Empty fruit crates are pushed into the tail of a picking robot by hand and slide along two runners. One of these parts on each side keeps a crate straight.

From the crate's centreline and the top of the cross tubes:
- Crate: 300 mm wide, 400 mm long, its underside 31.75 mm up.
- Runners: their outer faces are 126 mm out, and they run the whole way.
- Cross tubes: two, 480 mm apart, with M4 threads 143.2 mm out.
- Play: about 5 mm on each side, so that a crate never jams.
- The next crate's space begins 175 mm out.
- A careless shove: 50 N sideways, midway between the tubes.
- Humid air, no paint to be scraped on to the crates.
- 80 a year.

The crate needs a low fence with a foot to screw down, which is what an angle section is. I saw it from 6061 angle, 25.4 x 50.8 x 3.175 mm, and drill two holes. Bare aluminium stands the damp and has no paint to lose.

The long leg stands up and overlaps the crate's side by 19 mm. The short leg turns inwards, under the crate, where there is height to spare: foot and screw head take about 5 mm of the 31.75. It ends 7 mm short of the runner.

With the holes 15 mm from its outer face, the fence's inner face is 155 mm out, which is the 5 mm of play. At 510 mm long it covers both tubes' screws with 15 mm beyond each. The 50 N shove, taken at the fence's top edge, bends it by about 0.2 mm and twists it by a further 0.7 mm there: about 0.9 mm in all, from which it springs back.

The part in FreeCAD (millimetres):

```python
"""Crate guide."""

import FreeCAD as App
import Part
from FreeCAD import Vector

DOWN = Vector(0, 0, -1)
BOTH = (-1, 1)
CLEAR = {3: 3.4, 4: 4.5, 5: 5.5, 6: 6.6, 8: 9, 10: 11}  # clearance holes for metric screws
THIN_WALL = 3.175
STATIONS = (225, 620, 1300, 1780)  # y of the robot's cross tubes; this part is screwed to the last two
CRATE = (300, 400, 80)
CRATE_X = 175
CRATE_PLAY, CRATE_GUIDE, CRATE_GUIDE_L = 5, (25.4, 50.8), 510
CRATE_GUIDE_HALF = CRATE[0] / 2 + CRATE_PLAY + THIN_WALL
CRATE_GUIDE_SCREW_X = [CRATE_X + s * (CRATE_GUIDE_HALF - 15) for s in BOTH]


def make_crate_guide():
    """x = 0 is the fence's outer face, 158.2 mm from the crate's centreline, and x runs inward; y = 0 is midway between the cross tubes, and z = 0 is their top."""
    (foot, high), t = CRATE_GUIDE, THIN_WALL
    corners = [(0, 0), (foot, 0), (foot, t), (t, t), (t, high), (0, high), (0, 0)]
    outline = Part.makePolygon([Vector(x, -CRATE_GUIDE_L / 2, z) for x, z in corners])
    guide = Part.Face(outline).extrude(Vector(0, CRATE_GUIDE_L, 0))
    screw_x = CRATE_GUIDE_SCREW_X[0] - CRATE_X + CRATE_GUIDE_HALF
    holes = [Part.makeCylinder(CLEAR[4] / 2, t, Vector(screw_x, s * (STATIONS[3] - STATIONS[2]) / 2, t), DOWN) for s in BOTH]
    return guide.cut(holes)


result = make_crate_guide()
Part.show(result)
```
